- Supports a steel shaft that opens and closes the hooks of a crane's lifting beam.
- Datum: the top of a steel post, 63.5 mm wide across the shaft and 25.4 mm along it. It has two M8 threads, 46 mm apart, one each side of the shaft.
- The shaft is 28.575 mm in diameter, with its axis 22.2 mm above the datum. It turns 38 degrees and back, about 60 times a shift.
- Load is up to 5.3 kN in any direction across the shaft, when a hook jams just beyond the last support.
- At four places the part also stops the shaft from sliding, between a lever and a collar 32 mm apart.
- Cement dust; no regular oiling.
- 126 a year.

The motion is slow and short, so a plain bearing is enough, and one piece can be housing and bearing at once. I saw it from phosphor bronze bar, 63.5 by 44.45 mm. The bar's width matches the post, and half its height puts the bore at the shaft's axis with no packing.

A length of 30 mm leaves 1 mm of play at each side between lever and collar. It also spreads 5.3 kN to 5300/(28.6 × 30) = 6.2 MPa, low for bronze that runs nearly dry.

The bore is 28.75 mm, which gives 0.18 mm of clearance for small errors between posts. Two 9 mm holes pass right through for long M8 screws. About 4 mm of metal remains between each hole and the bore.

The block isn't split, so it has to be threaded onto the shaft before the shaft is lowered into place.

The model, in CadQuery:

```python
"""Bearing block.

x runs along the shaft and z up. The origin lies on the bore's axis at one end face, 22.225 mm above the post's top.
"""

import cadquery as cq

CLEAR = {5: 5.5, 6: 6.6, 8: 9, 10: 11, 12: 13.5, 16: 17.5}  # ISO 273 clearance holes
BLOCK_BORE = 28.75
BLOCK_W, BLOCK_H = 63.5, 44.45
BLOCK_THICK, BLOCK_SCREWS = 30, 46

result = (
    cq.Workplane("YZ")
    .rect(BLOCK_W, BLOCK_H)
    .circle(BLOCK_BORE / 2)
    .extrude(BLOCK_THICK)
    .cut(
        cq.Workplane("XY", origin=(BLOCK_THICK / 2, 0, 0))
        .rarray(1, BLOCK_SCREWS, 1, 2)
        .circle(CLEAR[8] / 2)
        .extrude(BLOCK_H, both=True)
    )
)
```
